Each rotor of our multicopter has its own motor controller, and this part cools it and holds it under the motor plate. Take the middle of the plate's underside as datum.

Four M6 screws on a 64 mm circle, at 45° to the axes, come up from the controller's side. They pass through your part and the 4 mm plate into the motor. The plate has a 40 mm hole in its middle, but the motor and its spinner close it from above, so no air can leave there. The controller board lies flat below on a 0.5 mm insulating pad, with M3 holes at x ±43, y ±27.

Tube clamps leave 104 mm along x. Stay within y ±40, where the plate's air slots begin. The frame tube is 32 mm below the plate; keep 18 mm above it free for the board and its parts.

Allow for 90 W, which is 2 % of 4.5 kW in hover. We need 160 a year.

The part has to spread 90 W, and its screws must not touch the board. I mill it from 6061-T6, which conducts well and takes M3 threads. It is 96 x 66 x 12 mm, which leaves 4 mm to each clamp.

The face toward the board stays flat, so the pad touches it nearly everywhere. Through 96 x 66 mm of pad at 5 W/mK, 90 W costs only about 1.4 K. The M6 heads are 6 mm high and sit in 6.5 mm counterbores, so they end 0.5 mm below that face. Under each head 5.5 mm of metal remains.

Five slots, 6.5 mm wide and 8 mm deep, are cut in the other face. The motor plate closes them into ducts with open ends. The middle three also pass its 40 mm hole, but that is a dead end, so their air too has to come and go at the ends. They are spaced unevenly to leave solid metal round the M6 and M3 holes. All the slots run straight through, so one cutter makes them in plain passes.

The part in CadQuery (millimetres):

```python
"""Heat sink. z = 0 is the face toward the board; the plate's underside, the brief's datum, is at z = 12."""

import math
import cadquery as cq

SIDES = (-1, 1)
CLEAR = {3: 3.4, 4: 4.5, 5: 5.5, 6: 6.6, 8: 8.5, 10: 10.5}  # clearance holes for screws


def polar(radius, angle):
    return radius * math.cos(math.radians(angle)), radius * math.sin(math.radians(angle))


def corners_of(u, v):
    return [(a * u, b * v) for a in SIDES for b in SIDES]


MOTOR_HOLES = [polar(32, 45 + 90 * k) for k in range(4)]  # 4 x M6 on a 64 circle
SINK_L = 96
SINK_W = 66
SINK_T = 12
SINK_SEAT = 5.5
SINK_SLOTS, SINK_SLOT_W, SINK_SLOT_DEEP = (-34, -10, 0, 10, 34), 6.5, 8
CONTROLLER_HOLES = corners_of(43, 27)

sink = (
    cq.Workplane("XY")
    .box(SINK_L, SINK_W, SINK_T, centered=(True, True, False))
    .edges("|Z")
    .fillet(3)
)
sink = (
    sink.faces(">Z")
    .workplane(origin=(0, 0, SINK_T))
    .pushPoints([(x, 0) for x in SINK_SLOTS])
    .rect(SINK_SLOT_W, SINK_W)
    .cutBlind(-SINK_SLOT_DEEP)
)
sink = (
    sink.faces("<Z")
    .workplane(origin=(0, 0, 0))
    .pushPoints(MOTOR_HOLES)
    .cboreHole(CLEAR[6], 11, SINK_T - SINK_SEAT)
)
sink = (
    sink.faces("<Z")
    .workplane(origin=(0, 0, 0))
    .pushPoints(CONTROLLER_HOLES)
    .hole(3)
)

result = sink
```
